Two of these carry an excavator's grab hanger at the end of its telescopic arm.

- Datum: the hanger pin, 25 mm in diameter.
- The arm is a tube 88.9 mm wide and 101.6 mm high, with corners of 9.5 mm radius. It ends 108 mm behind the datum.
- The hanger needs 88.9 mm between the cheeks.
- A second 25 mm pin, 160 mm behind the datum, passes through the tube and holds the cylinder that slides the arm. It pushes 21 kN.
- When the arm is drawn in, until its cylinder is closed, the mouth of the outer tube lies 195 mm behind the datum.
- Loads at the hanger pin: 1.9 kN down, shared by both cheeks, and about 1 kN sideways, on one cheek, when slewing presses the grab against a pit wall. The pin has 0.5 mm of end play.
- 40 a year.

The hanger's gap equals the tube's width, so a flat plate on each side of the tube gives it with no spacer. Each cheek is cut by laser from S355.

The sideways load sets the thickness. The hanger leans on one cheek, and 1 kN on 108 mm of free plate, over about 70 × 9.53² / 6 = 1,060 mm³, gives 102 MPa at 9.53 mm. The plate bends 0.4 mm, less than the pin's end play, so the other cheek doesn't help. The same plate backs the thin tube wall at the cylinder's pin.

The outline is a belt round two circles, of 34 mm radius at the hanger and 38 mm at the rear. The rear circle keeps the plate on the tube's flat face, with 3 mm above and below for the weld. Its centre is 150 mm back, 10 mm ahead of the pin, so the plate ends at 188 mm and clears the outer tube's mouth by 7 mm. With the centre only 5 mm ahead of the pin, the plate would clear the mouth by 2 mm. The tolerances of the welded arm and its cylinder can use that up, and the plate would then strike the mouth. Behind the pin's hole, 15.5 mm of plate remains.

The laser cuts the two pin holes at 24 mm, and they are reamed in line to 25 mm after welding; the program shows them finished.

CAD program (CadQuery, mm):

```python
"""Telescope cheek."""

import math
import cadquery as cq

T10 = 9.53
ARM_EYE = 160


def polar(r, angle, about=(0, 0)):
    return (about[0] + r * math.cos(math.radians(angle)), about[1] + r * math.sin(math.radians(angle)))


end = (-ARM_EYE + 10, 0)  # ends 7 short of the outer tube's mouth with the arm drawn in
tangent = math.degrees(math.acos((38 - 34) / (ARM_EYE - 10)))  # where the straight flanks leave both arcs

cheek = (
    cq.Workplane("XZ")
    .moveTo(*polar(34, -tangent))
    .threePointArc((34, 0), polar(34, tangent))
    .lineTo(*polar(38, tangent, end))
    .threePointArc(polar(38, 180, end), polar(38, -tangent, end))
    .close()
    .pushPoints([(0, 0), (-ARM_EYE, 0)])
    .circle(25 / 2)
    .extrude(T10 / 2, both=True)
)

result = cheek
```
